A robot's cables rise through the middle of its turning base, and this fixed liner keeps them off the spinning parts and out of the gear grease. Its foot lies in a recess 60 mm across and 4 mm deep, which a fixed reducer face closes from above. Heights count from the recess floor. The reducer's fixed bore of 48 mm runs from 4 to 49 mm and must be sealed against grease; above it a hollow shaft, also 48 mm inside, spins at up to 860 rpm. A lip seal for a 45 mm shaft runs between 120 and 127 mm at 27 rpm, and the cable room's floor is at 132 mm. The cable hole below is 40 mm, and a bell-mouthed bush with a 40 mm plug goes into the upper end. Build 300 a year.

The lip seal fixes the outside at 45 mm and the end bush fixes the bore at 40, which leaves a 2.5 mm wall and 1.5 mm of air to the spinning shaft. C45 hollow bar suits this: it needs no deep drilling, and it gives the seal a smooth steel track. At 27 rpm the track needs no hardening.

A 3.9 mm flange drops into the 4 mm recess, so the reducer traps it and no screws are needed. Just above, a collar of 47.9 mm fills the reducer's fixed bore and centres the tube. Its groove, 44.8 mm at the root and 2.7 wide, holds a 2 mm O-ring in a 1.6 mm gap, a squeeze of one fifth.

The sleeve is 136 mm long, so its mouth stands 4 mm above the cable room's floor and anything lying there stays out. The top edge must also lead the lip seal on: a 0.5 mm chamfer would narrow it only to 44 mm, where a seal for a 45 mm shaft wants about 41.5, so the lip could catch and fold as it comes down over the sleeve. The outside therefore tapers to 41.5 mm over the top 4 mm, and the corner where the taper meets the track is polished smooth. The taper starts 5 mm above the seal's place, so the track stays whole. The bore's chamfer at the top is only 0.2 mm, which leaves a rim of 0.55 mm.

The part in FreeCAD (millimetres):

```python
"""Cable sleeve. Z counts from the underside of the robot's foot, so the recess floor is at Z = 176."""

import FreeCAD as App
import Part
from FreeCAD import Vector

lead = 0.5  # lead-in of seats and spigots
slip = 0.04  # comes off a spigot or a shaft that slides in

j1_reducer_hollow = 48
deck_z = 180
sleeve_d, sleeve_bore, sleeve_flange, sleeve_flange_thick, sleeve_top = 45, 40, 60, 4, 312
sleeve_play = 0.1
sleeve_collar = 12
sleeve_seal = (44, 2)
sleeve_taper = (41.5, 4)  # leads the lip seal on: diameter at the top, length; its lower corner is polished smooth
sleeve_mouth_edge = 0.2  # chamfer of the bore at the top, where the taper leaves little wall

sleeve_foot = deck_z - sleeve_flange_thick
sleeve_seal_z = deck_z + sleeve_collar / 2 + 1
sleeve_groove = (j1_reducer_hollow - 1.6 * sleeve_seal[1], sleeve_seal_z - 0.675 * sleeve_seal[1], sleeve_seal_z + 0.675 * sleeve_seal[1])  # squeezes its O-ring by a fifth

bore_r = sleeve_bore / 2
flange_r = (sleeve_flange - slip) / 2
flange_top = deck_z - sleeve_play
collar_r = (j1_reducer_hollow - sleeve_play) / 2
collar_top = deck_z + sleeve_collar
sleeve_r = sleeve_d / 2
root, groove_from, groove_to = sleeve_groove
tip, long = sleeve_taper

# half section as (radius, z)
points = [
    # flange
    (bore_r + lead, sleeve_foot),
    (flange_r - lead, sleeve_foot),
    (flange_r, sleeve_foot + lead),
    (flange_r, flange_top - lead),
    (flange_r - lead, flange_top),
    # collar with the groove of its O-ring
    (collar_r, flange_top),
    (collar_r, groove_from),
    (root / 2, groove_from),
    (root / 2, groove_to),
    (collar_r, groove_to),
    (collar_r, collar_top - lead),
    (collar_r - lead, collar_top),
    # sleeve and its taper
    (sleeve_r, collar_top),
    (sleeve_r, sleeve_top - long),
    (tip / 2, sleeve_top),
    # bore
    (bore_r + sleeve_mouth_edge, sleeve_top),
    (bore_r, sleeve_top - sleeve_mouth_edge),
    (bore_r, sleeve_foot + lead),
]
outline = [Vector(r, 0, z) for r, z in points]
half_section = Part.Face(Part.makePolygon(outline + outline[:1]))
sleeve = half_section.revolve(Vector(0, 0, 0), Vector(0, 0, 1), 360)

result = sleeve
Part.show(result)
```
